In a syringe pump's changeover valve a spring-loaded PTFE taper plug turns in this housing and joins the syringe to one of two tubes. The plug tapers by 8° a side, is 6 mm across at the ports, and meets them at three stations 120° apart. The ports' axes lie 14 mm in front of the rear face; each takes a 1/4-28 flat-bottom fitting, the syringe from straight below, the tubes from above. From the rear come a 13 mm spigot, 4 mm long, a 3 mm dowel at 140° and two M2.5 screws, holding 44 N, at 60° and 240°, all at 10.5 mm radius (from the right, seen from the front). Two M3 mounting screws pass from front to back, 22 mm apart on the horizontal centre line, inside 4 mm steel sleeves. The syringe pushes up with 380 N; aqueous reagents at up to 6.8 bar must touch no metal. 1,200 a year.

Three ports set radially at 120° would leave 0.3 mm of plastic beside the sleeves. I lean the tube ports only 30° from the vertical and let their axes pass 1.5 mm beside the centre. They still meet the plug 120° apart, and the wall grows to 2.9 mm.

PPSU is hard enough for threads and a conical seat, and bears aqueous reagents. The body is turned from rod, 28 mm across and 20 mm long. The rear holes are drilled next and locate it for the ports. The cone is finished last, so that the burrs of the 1.2 mm passages leave with its stock.

Each port is about 8.5 mm deep. Its thread ends in a groove, so the tap's tapered lead runs out there and a fitting can reach the flat floor. Behind the cone a 13 mm chamber, 10 mm deep, takes the spigot and the plug's head. The cone runs on 1 mm past the plug's end, which leaves room for the plug to bed in.

The model, in FreeCAD:

```python
"""Valve body. z runs forward from its rear face, y points up."""

import math
import FreeCAD as App
import Part
from FreeCAD import Vector

PITCH = {2: 0.4, 2.5: 0.45, 3: 0.5, 4: 0.7, 6: 1}  # ISO metric coarse
LEAD_IN = 0.4
UNF_D = 6.35
UNF_CORE = 5.5
DOWEL_SLIP = (3.02, 5, 6)
VALVE_D = 28
VALVE_L = 20
VALVE_SCREWS = 22
VALVE_EDGE = 0.5
SLEEVE_D = 4
SLEEVE_GRIP = 0.02
VALVE_BOLT_R, CASE_ANGLES, VALVE_DOWEL_ANGLE = 10.5, (60, 240), 140
*CASE_SCREWS, VALVE_DOWEL = [(VALVE_BOLT_R * math.cos(math.radians(a)), VALVE_BOLT_R * math.sin(math.radians(a))) for a in (*CASE_ANGLES, VALVE_DOWEL_ANGLE)]
VALVE_DOWEL_SEAT = (DOWEL_SLIP[0], 3.5, 4.5)
PORT_Z, PORT_LEAN, STATION = 14, 30, 120
PORT_FLOOR, PASSAGE_D = 5.5, 1.2  # along a port, from abreast of the valve's axis
PORT_RELIEF_D = 6.5
PORT_RELIEF = (6.7, 8.3)
SEAT_D, SEAT_TAPER, SEAT_END, CHAMBER_D, CHAMBER_L = 6, 8, 18, 13, 10
PORT_OFFSET = SEAT_D / 2 * math.sin(math.radians(STATION / 2 - PORT_LEAN))
CASE_TAP = (6.2, 7.5)


def seat_radius(z):
    """The valve's conical seat."""
    return SEAT_D / 2 + (PORT_Z - z) * math.tan(math.radians(SEAT_TAPER))


def drill_point(d):
    return d / 2 / math.tan(math.radians(70))


def half_section(*points):
    """A turned outline, as (radius, z)."""
    return Part.Face(Part.makePolygon([Vector(r, 0, z) for r, z in (*points, points[0])]))


def turned(*points):
    """A half section revolved about the z axis."""
    return half_section(*points).revolve(Vector(0, 0, 0), Vector(0, 0, 1), 360)


def tapped_hole(d, thread, drilled=None):
    """A countersunk thread at its major diameter, in a blind drilled hole or right through."""
    r, core = d / 2, d - PITCH[d]
    floor = [(core / 2, -thread), (core / 2, -drilled), (0, -drilled - drill_point(core))] if drilled else [(0, -thread)]
    return turned((0, 0), (r + 0.2, 0), (r, -0.2), (r, -thread), *floor)


def seat(d, depth, drilled=None):
    """A reamed or bored hole with a lead-in; a blind one ends in its drilled pilot."""
    r, pilot = d / 2, d - 0.2
    floor = [(pilot / 2, -depth), (pilot / 2, -drilled), (0, -drilled - drill_point(pilot))] if drilled else [(0, -depth)]
    return turned((0, 0), (r + LEAD_IN, 0), (r, -LEAD_IN), (r, -depth), *floor)


def facing(direction, *points):
    """Placements whose z axes point that way."""
    return [App.Placement(point, App.Rotation(Vector(0, 0, 1), direction)) for point in points]


DOWN = Vector(0, 0, -1)


def port_axis(side):
    """A port's foot and direction in the valve body: side -1 and 1 are the tubes, 0 is the syringe.
    The tube ports lean less than the stations, so their axes pass the centre and meet the seat 120 degrees apart."""
    if not side:
        return Vector(0, 0, PORT_Z), Vector(0, -1, 0)
    sin, cos = math.sin(math.radians(PORT_LEAN)), math.cos(math.radians(PORT_LEAN))
    return Vector(side * PORT_OFFSET * cos, -PORT_OFFSET * sin, PORT_Z), Vector(side * sin, cos, 0)


def cut_at(shape, tool, placements):
    """The shape less the tool at each placement."""
    for placement in placements:
        shape = shape.cut(tool.transformed(placement.toMatrix()))
    return shape


body = Part.makeCylinder(VALVE_D / 2, VALVE_L)
body = body.makeChamfer(VALVE_EDGE, [e for e in body.Edges if isinstance(e.Curve, Part.Circle)])
body = cut_at(body, seat(CHAMBER_D, CHAMBER_L), facing(DOWN, Vector(0, 0, 0)))
body = body.cut(turned((0, CHAMBER_L), (seat_radius(CHAMBER_L), CHAMBER_L), (seat_radius(SEAT_END), SEAT_END), (0, SEAT_END)))
body = cut_at(body, seat(SLEEVE_D - SLEEVE_GRIP, VALVE_L), facing(DOWN, *[Vector(s * VALVE_SCREWS / 2, 0, 0) for s in (-1, 1)]))
body = cut_at(body, seat(*VALVE_DOWEL_SEAT), facing(DOWN, Vector(*VALVE_DOWEL, 0)))
body = cut_at(body, tapped_hole(2.5, *CASE_TAP), facing(DOWN, *[Vector(x, y, 0) for x, y in CASE_SCREWS]))
port = turned((0, 0), (PASSAGE_D / 2, 0), (PASSAGE_D / 2, PORT_FLOOR), (UNF_CORE / 2, PORT_FLOOR), (UNF_CORE / 2, PORT_RELIEF[0]),
              *[(PORT_RELIEF_D / 2, z) for z in PORT_RELIEF], (UNF_D / 2, PORT_RELIEF[1]), (UNF_D / 2, VALVE_D), (0, VALVE_D))
for side in (-1, 0, 1):
    foot, way = port_axis(side)
    body = cut_at(body, port, facing(way, foot))

result = body
Part.show(result)
```
